A toy walks by shuffling on rollers that may turn forward only. This pawl locks one roller. There are four in each toy, so 800,000 a year, and there is no room in the budget for a spring.

Datum is the roller's axle: y to the rear, z up, x along the axle from the roller's middle. The ratchet has 16 teeth between radii of 4.4 and 5.3 mm, from x 4.2 to 7.0. Their steep faces push to the rear at the top of the wheel.

The pawl pivots at y 8.3, z 5.6. Open slots 2.3 mm wide take its pivot there, in blocks that start at x ±7.8, and end at x ±10.2. The foot's cover closes them from above. A rib in the cover, at z 8.9 over the wheel, must stop the pawl after 12 degrees, so that it falls back even if the toy has lain upside down.

A child pushing the toy backward can put 49 N on a tooth.

Gravity is the only thing that closes this pawl, so it must swing freely and weigh on the wheel at its far end. It is one acetal moulding: a finger with its own pivot shaft.

The finger reaches from the pivot to just above the axle, where a tooth's steep face pushes straight back along it. The 49 N therefore presses the finger toward its pivot. It is 2.6 mm wide, and its tip stops 0.12 mm short of the tooth's root, so it bears on about 0.8 mm of the tooth: 49 / (2.6 x 0.8) = 24 MPa. Over the next tooth the finger is only 1.8 mm high, and the thrust passes 1.2 mm below its middle, so it is bent there as well as pressed: 49 x 1.2 / 1.4 + 49 / (2.6 x 1.8) = 52 MPa, below acetal's yield of about 65 MPa.

The shaft is 20 mm long, resting in a slot at each end. At 2.2 mm across throughout it is too weak: its long side may see 6.6 N x 12.2 / 1.05 = 77 MPa, above acetal's yield. So it is 2.8 mm across between the blocks, from x -7.4 to 7.4, and 2.2 mm only in the slots: 6.6 N x 12.2 / 2.16 = 37 MPa. It is still to be tested.

The finger's back lies 1.6 mm above the pivot. At 12 degrees its tip is 8.3 x sin 12° + 1.6 x cos 12° = 3.3 mm above the pivot, where the rib is.

The part in build123d (millimetres):

```python
"""Pawl. Falls into the ratchet by its own weight; drawn about its pivot, with x to the rear, y up, and z along the axle from the roller's middle."""

import math
from build123d import *

def tan(degrees):
    return math.tan(math.radians(degrees))


DRAFT, PIN_DRAFT = 1, 0.6  # degrees: on walls and pockets; on ribs, bosses and bores
PLAN = Plane.XY
AXLE_L = 20
RATCHET_R = (4.4, 5.3)
RATCHET_X = (4.2, 7)
PAWL_AT = (8.3, 5.6)
PAWL_SHAFT_D = 2.2  # in the slots
PAWL_MIDDLE_D, PAWL_MIDDLE_END = 2.8, 7.4  # the stouter shaft between the blocks, and how far it reaches each way
PAWL_TOP = 1.6


def inset(points, by):
    """A polygon with every side moved in."""
    pairs = list(zip(points, [*points[1:], points[0]]))
    hand = math.copysign(1, sum(a[0] * b[1] - a[1] * b[0] for a, b in pairs))
    inward = [Vector(a[1] - b[1], b[0] - a[0]).normalized() * hand for a, b in pairs]
    return [(*tuple(Vector(p[:2]) + (m + n) * (by / (1 + m.dot(n))))[:2], *p[2:]) for p, m, n in zip(points, [inward[-1], *inward], inward)]


def outline(points, r=0.0):
    """A closed wire through corners (x, y) or (x, y, radius); r rounds those without a radius of their own."""
    arcs = []
    for before, corner, after in zip([points[-1], *points], points, [*points[1:], points[0]]):
        p, radius = Vector(corner[:2]), corner[2] if len(corner) > 2 else r
        u, v = Vector(before[:2]) - p, Vector(after[:2]) - p
        half = math.radians(u.get_angle(v)) / 2
        leg = min(radius / math.tan(half), 0.48 * u.length, 0.48 * v.length)
        u, v = u.normalized(), v.normalized()
        arcs.append([p + u * leg, p + (u + v).normalized() * (leg * (1 - math.sin(half)) / math.cos(half)), p + v * leg] if leg > 0.01 else [p])
    edges = []
    for arc, following in zip(arcs, [*arcs[1:], arcs[0]]):
        edges += [Edge.make_three_point_arc(*arc)] if len(arc) > 1 else []
        edges.append(Edge.make_line(arc[-1], following[0]))
    return Wire(edges)


def prism(plane, points, start, end, draft=DRAFT, r=0.0):
    """An outline on the plane, extruded from start to end; it narrows by the draft on its way."""
    first = Pos(0, 0, start) * outline(points, r)
    if not draft:
        return plane * Solid.extrude(Face(first), (0, 0, end - start))
    by = tan(draft) * abs(end - start)
    return plane * Solid.make_loft([first, Pos(0, 0, end) * outline(inset(points, by), r)], ruled=True)


def post(plane, at, d, start, end, draft=PIN_DRAFT):
    """A round boss or core pin square to the plane: d across at start, narrowing by the draft toward end."""
    base = Plane((*at, start), (1, 0, 0), (0, 0, math.copysign(1, end - start)))
    length = abs(end - start)
    return plane * (Solid.make_cone(d / 2, d / 2 - tan(draft) * length, length, base) if draft else Solid.make_cylinder(d / 2, length, base))


y, z = PAWL_AT
finger = [(-y - 0.02, RATCHET_R[0] + 0.12 - z), (-y - 0.02, PAWL_TOP), (1.7, PAWL_TOP), (1.7, -1.6), (-2.4, -1.6), (-y + 2.4, RATCHET_R[1] + 0.1 - z)]
with BuildPart() as pawl:
    add(prism(PLAN, finger, RATCHET_X[0] + 0.2, RATCHET_X[1], 0))
    add([post(PLAN, (0, 0), PAWL_MIDDLE_D, RATCHET_X[0] + 0.5, end * PAWL_MIDDLE_END, 0.5) for end in (1, -1)])
    add([post(PLAN, (0, 0), PAWL_SHAFT_D, end * (PAWL_MIDDLE_END - 1), end * AXLE_L / 2, 0.5) for end in (1, -1)])

result = pawl.part
```
